This foot stands under a front motor of a small quadcopter, takes up to 7 N when the craft lands crookedly on concrete, and holds a Wi-Fi antenna upright. Measured from the floor below the motor's axis, with x outward, the arm's cup (17 mm bore) ends at z 33 and has two 1.9 mm pilot holes for 2.2 mm tapping screws at x −5.2, y ±4.6; a rubber tip fills the lowest 4 mm and has a key 3 wide and 1.5 high. The antenna is a 0.8 mm board, 32.8 long, 7.6 wide at its lower end and 14 at the top, whose outer face starts at x 14.8, z 7 and leans inward by 8.3°, with a 2.6 mm notch in its lower edge, a 0.8 mm coaxial cable that comes down from the cup to its back, and the arm closing the way above z 40; we need 100,000 feet a year.

The foot must not screen the antenna, so it can't be metal. Glass-filled nylon, injection moulded, is stiff and tough enough for landings.

The antenna slides down from above into a bed that holds its face 1.2 mm under the foot's. Four lugs, each 4 mm long, reach about 1 mm over its edges, a small key enters its notch, and the arm then traps it, so it needs no glue or screws. Windows behind the lugs let the mould form them in its own opening direction; their sills and lintels lean 3° because the halves shut on each other there.

At the top a 1.8 mm flange takes the two screws, with a pocket beneath for their heads. A tab 4 mm wide stands 1.5 mm up into the cup and places the foot roughly across the arm until the screws are in; the cup's wall is open there for the motor's wires, so along x the screws alone place it. The leg leans outward, which widens the craft's stance, and ends in a slot for the tip's key.

The model, in build123d:

```python
"""Front foot."""

import math
from build123d import *

DRAFT = 1
LEAST_SHUT_OFF = 3
TAPPING_CLEAR = 2.4
FOOT_Z = 33
FOOT_SCREWS = [(-5.2, -4.6), (-5.2, 4.6)]
FOOT_FLANGE, TIP_Z, TIP_KEY = 1.8, 4, (3, 1.5)
FRONT_FOOT = ((12.2, 8.3, 4, 10), (17, 4.6, 14.5, 5.3))
FRONT_HEEL = [(-8.6, FOOT_Z), (-8.6, 30.5), (-1.5, 28.3), (2.4, 24), (12.3, 0)]
STRIP_T, STRIP_SINK, STRIP_Z = 0.8, 1.2, (7, 39.8)  # link antenna: thickness, depth under the foot's face, ends
STRIP_HALF = (3.8, 7)
LUG_Z, LUG_LONG = (9, 23), 4
LOW = (Align.CENTER, Align.CENTER, Align.MIN)
AFT = Plane.YZ  # for blocks that run along x: their own x is the foot's y, their y its z


def tan(degrees):
    return math.tan(math.radians(degrees))


def between(a, b, t):
    return tuple(p + (q - p) * t for p, q in zip(a, b))


def both_sides(half):
    """A closed outline from its half on the +y side."""
    return [*((x, -y) for x, y in half), *half[::-1]]


def boss(d, z0, z1, draft=DRAFT, mode=Mode.ADD):
    """A round feature at each current location: d across at z0, narrowing by its draft towards z1."""
    far = d - 2 * abs(z1 - z0) * tan(draft)
    ends = (d, far) if z1 > z0 else (far, d)
    with Locations((0, 0, min(z0, z1))):
        if draft:
            Cone(ends[0] / 2, ends[1] / 2, abs(z1 - z0), align=LOW, mode=mode)
        else:
            Cylinder(d / 2, abs(z1 - z0), align=LOW, mode=mode)


def prism(near, far, r=0):
    """The flat-sided solid between two polygons, its long edges rounded to r."""
    sides = [(a, b, d, c) for a, b, c, d in zip(near, near[1:] + near[:1], far, far[1:] + far[:1])]
    solid = Solid(Shell([Face(Wire.make_polygon(corners)) for corners in (near, far, *sides)]))
    middles = [(Vector(a) + Vector(b)) / 2 for a, b in zip(near, far)]
    return solid.fillet(r, [e for e in solid.edges() if any((e.center() - m).length < 1e-4 for m in middles)]) if r else solid


def drafted(points, z0, z1, draft=DRAFT, r=0):
    """A solid from an outline at z0 to z1, its sides leaning in by the draft and its corners rounded to r."""
    outline = [Vector(*p) for p in points]
    sides = list(zip(outline, outline[1:] + outline[:1]))
    turn = math.copysign(1, sum(a.cross(b).Z for a, b in sides))
    inward = [Vector(0, 0, turn).cross(b - a).normalized() for a, b in sides]
    mitres = [(m + n) / (1 + m.dot(n)) for m, n in zip(inward[-1:] + inward[:-1], inward)]
    return prism(*([p + m * inset + Vector(0, 0, z) for p, m in zip(outline, mitres)] for z, inset in ((z0, 0), (z1, abs(z1 - z0) * tan(draft)))), r)


def slab(x, y, z, draft=DRAFT, r=0):
    """A drafted block over the spans x and y, full size at z[0]; a single number is a half width."""
    (x0, x1), (y0, y1) = ((s if isinstance(s, tuple) else (-s, s)) for s in (x, y))
    return drafted([(x0, y0), (x1, y0), (x1, y1), (x0, y1)], *z, draft, r)


def side_profile(points, half):
    """An outline in x and z, drawn out to both sides."""
    return Solid.extrude(Face(Wire.make_polygon([(x, -half, z) for x, z in points])), (0, 2 * half, 0))


def foot_row(foot, z):
    return between(foot[1], foot[0], z / FOOT_Z)


def front_leg():
    """The front foot with its tip, as one solid."""
    wires = []
    for z in (0, FOOT_Z):
        face, face_half, crease, crease_half = foot_row(FRONT_FOOT, z)
        wires.append(Wire.make_polygon([(x, y, z) for x, y in both_sides([(crease - 15, crease_half - 1.6), (crease, crease_half), (face, face_half)])]))
    return Solid.make_loft(wires, ruled=True) & side_profile([*FRONT_HEEL, (20, 0), (20, FOOT_Z)], 15)


def tip_room():
    """What the rubber tip takes of a leg: its end, and a key that stands up into the foot."""
    return slab((0, 20), 10, (-1, TIP_Z), 0).fuse(slab((0, 20), TIP_KEY[0] / 2, (TIP_Z - 1, TIP_Z + TIP_KEY[1]), 0))


def outward(x, y, z, draft=DRAFT):
    """A block that runs along x, full size at x[0]."""
    return slab(y, z, x, draft).moved(AFT.location)


def strip_plane():
    """The link antenna's outer face, from its lower end: x across, y up along the foot."""
    lean = (FRONT_FOOT[1][0] - FRONT_FOOT[0][0]) / FOOT_Z
    return Plane((foot_row(FRONT_FOOT, STRIP_Z[0])[0] - STRIP_SINK, 0, STRIP_Z[0]), (0, 1, 0), (1, 0, lean))


def strip_half(y):
    return STRIP_HALF[0] + (STRIP_HALF[1] - STRIP_HALF[0]) * y / (STRIP_Z[1] - STRIP_Z[0])


def strip_outline(y0, y1, more):
    return [(-strip_half(y0) - more, y0), (strip_half(y0) + more, y0), (strip_half(y1) + more, y1), (-strip_half(y1) - more, y1)]


def front_foot_pocket():
    """The antenna's bed, and the hollow behind it."""
    bed = drafted(strip_outline(-0.1, 30, 0.2), 2, -STRIP_T - 0.25).moved(strip_plane().location)
    sill = outward((18, 14.1), strip_half(0) + 0.2, (STRIP_Z[0] - 0.3, LUG_Z[0]))
    hollow = outward((18, -4), 10, (12, FOOT_Z + 2)) & drafted(strip_outline(3, 30, -0.8), 2, -16, 2).moved(strip_plane().location)
    return bed.fuse(sill, hollow & side_profile([(0, FOOT_Z + 1), (0, 29.3), (3.9, 24.8), (11, 7.5), (20, 7.5), (20, FOOT_Z + 1)], 15))


def lug_windows():
    """The windows behind the lugs, through which the mould forms them; sill and lintel lean, as the halves shut there."""
    behind, windows = slab(20, (-10, 40), (-30, 0), 0).moved(strip_plane().location), []
    for z in LUG_Z:
        tip = foot_row(FRONT_FOOT, z)[0] - STRIP_SINK
        (x0, m0), (x1, m1) = ((x, 0.2 + (tip - x) * tan(LEAST_SHUT_OFF)) for x in (-2, 18))
        taper = side_profile([(x0, z - m0), (x1, z - m1), (x1, z + LUG_LONG + m1), (x0, z + LUG_LONG + m0)], 10)
        windows.append(outward((-2, 18), strip_half(z + LUG_LONG - STRIP_Z[0]) + 0.6, (z - 2, z + LUG_LONG + 2)) & taper & behind)
    return windows


def under_flange(floor):
    """From floor up to a foot's flange, both drafted towards the body."""
    roof = [(x, FOOT_Z - FOOT_FLANGE + (FOOT_SCREWS[0][0] - x) * tan(0.6)) for x in (20, -20)]
    return side_profile([(-20, floor - 40 * tan(DRAFT)), (20, floor), *roof], 15)


def foot_top():
    """What the foot has at the top: a tab that places it roughly across the arm, and two screw holes."""
    add(slab((-8, -6.8), 2, (FOOT_Z - 1, FOOT_Z + 1.5)))
    with Locations(*FOOT_SCREWS):
        boss(TAPPING_CLEAR + 0.05, FOOT_Z, FOOT_Z - FOOT_FLANGE - 0.1, mode=Mode.SUBTRACT)


with BuildPart() as part:
    add(front_leg())
    add(tip_room(), mode=Mode.SUBTRACT)
    add(front_foot_pocket(), mode=Mode.SUBTRACT)
    add(lug_windows(), mode=Mode.SUBTRACT)
    for z, side in ((z, side) for z in LUG_Z for side in (-1, 1)):
        y = z - STRIP_Z[0]
        edge = strip_half(y + LUG_LONG / 2)
        lug = [(side * x, y + v) for x, v in ((edge + 0.7, 0), (edge - 1.1, 1), (edge - 1.1, LUG_LONG - 1), (edge + 0.7, LUG_LONG))]
        add(drafted(lug, 0, STRIP_SINK - 0.1, 8).moved(strip_plane().location))
    add(drafted([(-1.2, -0.5), (1.2, -0.5), (0.7, 1.4), (-0.7, 1.4)], -STRIP_T - 0.5, 0.3, 8).moved(strip_plane().location))  # key
    add(outward((-12, -2.7), 7.2, (24, FOOT_Z)) & under_flange(24), mode=Mode.SUBTRACT)  # room for the screw heads
    foot_top()

result = part.part
```
